Please design the soft outer sleeve for the handles of a handheld camera gimbal. Each machine has three handles, so we need 1,800 a year.

The sleeve goes over a firmer foam liner, 30 mm in diameter and 115 mm long, which is already on the handle's tube. It should stay put without glue and still pull off when worn. An adult hand closes round it for long takes. Two of the handles carry about 26 N each; the third at times carries the whole 52 N alone. The fingers should find the same place each time, so that the operator feels which way the handle faces. The liner has a bright colour, and marketing would like some of it to show. Use is dry, with sweaty hands.

A hand needs about 100 mm of length and a diameter it can close round. The sleeve is 112 mm long and 36 mm across, with 2 mm rounded ends, and leaves a little liner showing at each end.

Its bore is 28.8 mm, 1.2 mm under the liner, so stretch alone holds it and it can be pulled off again.

Four finger notches of 8 mm radius lie 25 mm apart on one side. They are cut deeper than the wall, so each opens a window onto the liner. The finger rests on the firmer foam, 3 mm below the surface, and the colour shows through. About 9 mm of soft foam stands between neighbouring notches.

I mould it in foam. The notches run straight across the sleeve, so the two mould halves draw apart along them without undercuts. A side core along the axis forms the bore.

The part in FreeCAD (millimetres):

```python
"""Grip sleeve."""

import FreeCAD as App
import Part
from FreeCAD import Vector

FOAM_D = 36
FOAM_L = 112
FOAM_EDGE = 2
LINER_D = 30
FOAM_SQUEEZE = 1.2
NOTCH_R, NOTCH_FLOOR, NOTCH_PITCH, NOTCHES = 8, 10.5, 25, 4


def notch_heights():
    return [FOAM_L / 2 + (k - (NOTCHES - 1) / 2) * NOTCH_PITCH for k in range(NOTCHES)]


part = Part.makeCylinder(FOAM_D / 2, FOAM_L)
part = part.makeFillet(FOAM_EDGE, [e for e in part.Edges if isinstance(e.Curve, Part.Circle)])
part = part.cut(Part.makeCylinder((LINER_D - FOAM_SQUEEZE) / 2, FOAM_L))
for z in notch_heights():
    notch = Part.makeCylinder(
        NOTCH_R, 2 * FOAM_D, Vector(NOTCH_FLOOR + NOTCH_R, -FOAM_D, z), Vector(0, 1, 0)
    )
    part = part.cut(notch)

result = part
Part.show(result)
```
